- Lets a finger turn a lighter's gas valve through 50° to set the flame.
- Datum: valve axis is z, zero at the handle's base; the front is -y.
- Valve: knurled brass head, ø5.2, z 56.3 to 60.2, above a ø6 shoulder. The flow is set on a gauge first, so the lever must go on at any angle.
- Handle: front wall from about y -8.5 to -10, with a slot about 12 wide and 2.3 high at z 58. One ø4 hole in the slot lets a larger end through.
- Above: a gas lever's hub, R2.8 round x -6, z 63.
- Load: a finger pushes with 5 N, 12 mm from the axis, also against the slot's ends.
- The valve rises and falls 0.07 mm as it turns.
- 2,000,000 a year.

Since the angle is only known after the flow is set, I use a plain ring pressed on a knurl, not a keyed bore. Acetal gives a little and keeps its grip: the ø5.1 bore is 0.1 mm tight on the ø5.2 head, with a small chamfer to start it. The ring is ø8.4, passes clear of the gas lever's hub and goes down to the shoulder, which fixes its height.

The arm is 1.5 mm high in the 2.3 mm slot, so it doesn't rub as the valve moves. It is 3 mm wide. At the ring, 5 x (12 - 4.2) / (1.5 x 3²/6) = 17 MPa, which acetal carries easily.

Outside the wall the arm ends in a flattened ball, ø3.6 and 2.4 mm deep. It stands clear of the handle for a fingertip and passes the ø4 hole. The piece is moulded in one, ring, arm and ball.

CAD program (FreeCAD, mm):

```python
"""Flame lever. Its ring is pressed down the valve body's knurl to the shoulder once the flow is set. Drawn pointing straight out of the slot."""

import math

import FreeCAD as App
import Part
from FreeCAD import Vector

TIGHT = 0.05
FLAME_Z = 58
FLAME_ARM = (3, 1.5)
KNOB_R = 12
KNOB_D = 3.6
HEAD_TOP = 56
THREAD_Z = (42, HEAD_TOP + 0.3)
BODY_Z = (THREAD_Z[0], 60.2)
KNURL_D = 5.2
RING_D = 8.4


arm = Part.makeBox(
    FLAME_ARM[0],
    KNOB_R,
    FLAME_ARM[1],
    Vector(-FLAME_ARM[0] / 2, -KNOB_R, FLAME_Z - FLAME_ARM[1] / 2),
)

knob_center = Vector(0, -KNOB_R, FLAME_Z)
ellipse = Part.Ellipse(
    knob_center + Vector(KNOB_D / 2, 0, 0),
    knob_center + Vector(0, 1.2, 0),
    knob_center,
)
profile = Part.Wire(
    [
        Part.ArcOfEllipse(ellipse, -math.pi / 2, 0).toShape(),
        Part.ArcOfEllipse(ellipse, 0, math.pi / 2).toShape(),
        Part.LineSegment(
            knob_center + Vector(0, 1.2, 0), knob_center - Vector(0, 1.2, 0)
        ).toShape(),
    ]
)
knob = Part.Face(profile).revolve(knob_center, Vector(0, 1, 0), 360)

bottom = Vector(0, 0, THREAD_Z[1])
height = BODY_Z[1] - THREAD_Z[1]
bore_r = KNURL_D / 2 - TIGHT

ring = Part.makeCylinder(RING_D / 2, height, bottom)
bore = Part.makeCylinder(bore_r, height, bottom)
lead_in = Part.makeCone(bore_r + 0.2, bore_r, 0.2, bottom)

result = ring.fuse(arm).cut(bore).cut(lead_in).fuse(knob)
Part.show(result)
```
